Once a cleaning robot's battery has been pushed forward against its stop, this part keeps it from sliding back.

Requirements, measured from the battery's rear lower edge:
- The battery weighs 28 kg, is 300 mm wide, and its length varies by ±0.5 mm.
- Its stop is welded to the chassis plate 290 mm ahead of the edge, with the ±1 mm that is usual for welded work.
- Two tapped M6 holes in the chassis plate lie 18 mm behind the edge, 70 mm each side of the middle.
- A notch in the plate, 90 mm wide in the middle, begins 33 mm behind the edge. A rope moves in it.
- Battery terminals begin 54 mm above the plate.
- Load: 150 N rearward.
- It is taken off at each battery change, in a damp space.
- Yearly need: 1,500.

An angle does the job: a foot under two screws and an upright against the battery. It is laser-cut from 3.04 mm S235, bent once and zinc plated, since it is handled and sits in damp air.

The foot reaches 30 mm back, which stays 3 mm short of the rope's notch. Its holes are 10 mm for M6 screws, with an 18 mm washer under each screw head. That gives 2 mm each way, and the clamp is pushed against the battery before the screws are tightened. It covers the battery's ±0.5 mm and the welded stop's ±1 mm as well, which makes ±1.5 mm. Holes of 7.5 mm would give only 0.75 mm each way: some clamps would miss their screws and others would leave a gap of up to 0.75 mm. Pushed back by 1.5 mm, the foot still ends 1.5 mm short of the notch.

The upright is 200 mm long and ends 22 mm above the plate, well below the terminals. With 150 N at its top edge the bend sees about 150 × 20.5 / 308 = 10 MPa.

The part in FreeCAD (millimetres):

```python
"""Battery clamp. Set against the battery before its screws are tightened.

+y is forward, z is up; the battery's rear lower edge lies at y = -140, z = 210.
"""

import FreeCAD as App
import Part
from FreeCAD import Vector
from math import cos, radians, sin

SHEET = 3.04
BASE_TOP = 210  # top of the chassis plate
BATTERY_L = 290
BATTERY_Y = 5
BATTERY_REAR = BATTERY_Y - BATTERY_L / 2
SIDES = (-1, 1)

BATTERY_SCREWS = [(s * 70, BATTERY_REAR - 18) for s in SIDES]


def point(y, z):
    """A point of the section, at the clamp's left end."""
    return Vector(-100, y, z)


def bend(radius):
    """Start, middle and end of an arc of the bend, from the foot to the back."""
    y, z = BATTERY_REAR - 2 * SHEET, BASE_TOP + 2 * SHEET
    return [point(y + radius * cos(radians(a)), z + radius * sin(radians(a))) for a in (-90, -45, 0)]


inner, outer = bend(SHEET), bend(2 * SHEET)
foot = Part.makePolygon([
    inner[0],
    point(BATTERY_REAR - 30, BASE_TOP + SHEET),
    point(BATTERY_REAR - 30, BASE_TOP),
    outer[0],
])
back = Part.makePolygon([
    outer[2],
    point(BATTERY_REAR, BASE_TOP + 22),
    point(BATTERY_REAR - SHEET, BASE_TOP + 22),
    inner[2],
])
section = Part.Wire([foot, Part.Arc(*outer).toShape(), back, Part.Arc(*inner).toShape()])
clamp = Part.Face(section).extrude(Vector(200, 0, 0))

# Wide holes, under 18 mm washers, take up the scatter of battery and stop
holes = [Part.makeCylinder(10 / 2, SHEET + 2, Vector(x, y, BASE_TOP - 1)) for x, y in BATTERY_SCREWS]
clamp = clamp.cut(holes)

result = clamp
Part.show(result)
```
